- Short upright post under the front of a chair's armrest.
- Datum: the armrest's underside, on the post's axis.
- Armrest above: a blind socket, 14 mm across and 14 mm deep.
- Bar below: its top is 130 mm under the datum and its underside 165 mm under. A 24 mm hole goes right through on the axis.
- The armrest and bar are already joined at the rear when this post goes in, so it can only enter from beneath. Its visible surface is finished by then and must not be scraped.
- Load: 400 N straight down from the armrest.
- 10,000 a year.

Entry from below sets the shape: each part of the post must be no thicker than the part that follows it. I turn it in beech in three steps, 178.5 mm long in all.

The peg is 13.9 mm thick and 13.5 mm long, so it stops short of the socket's bottom and the armrest sits on the shoulder. That ring, 22 mm outside and 14 mm inside, carries 400 N / 226 mm² = 1.8 MPa.

The shank is 22 mm thick and passes the 24 mm hole with 1 mm to spare all round, which protects the lacquer. A short cone then leads in the 23.9 mm foot. The foot fills the bar's 35 mm height and is the only part glued there. Over that area, 400 N / 2,600 mm² is about 0.15 MPa in the glue.

The model, in FreeCAD:

```python
"""Front post."""

import FreeCAD as App
import Part
from FreeCAD import Vector

GLUE, GLUE_ROOM = 0.1, 0.5  # play round a tenon and beyond its end
EASE = 2
RUNNER_Z = 458
RUNNER_H = 35
FRONT_D = 22
FOOT_D = 24
ARM_Z = 623
PEG_D = 14
PEG_L = 14
RUNNER_TOP = RUNNER_Z + RUNNER_H


def front_post_section():
    """Peg, shank and foot. The lacquered shank passes freely up through the runner; the thicker foot follows on a cone and is glued in."""
    peg, shank, foot, tip = (PEG_D - GLUE) / 2, FRONT_D / 2, (FOOT_D - GLUE) / 2, PEG_L - GLUE_ROOM
    top, end = RUNNER_TOP - ARM_Z, RUNNER_Z - ARM_Z
    points = [
        (0, tip),
        (0, end),
        (foot, end),
        (foot, top),
        (shank, top + EASE),
        (shank, 0),
        (peg, 0),
        (peg, tip - EASE / 2),
        (peg - EASE / 2, tip),
        (0, tip),
    ]
    return Part.Face(Part.makePolygon([Vector(x, 0, z) for x, z in points]))


post = front_post_section().revolve(Vector(0, 0, 0), Vector(0, 0, 1), 360)

result = post
Part.show(result)
```
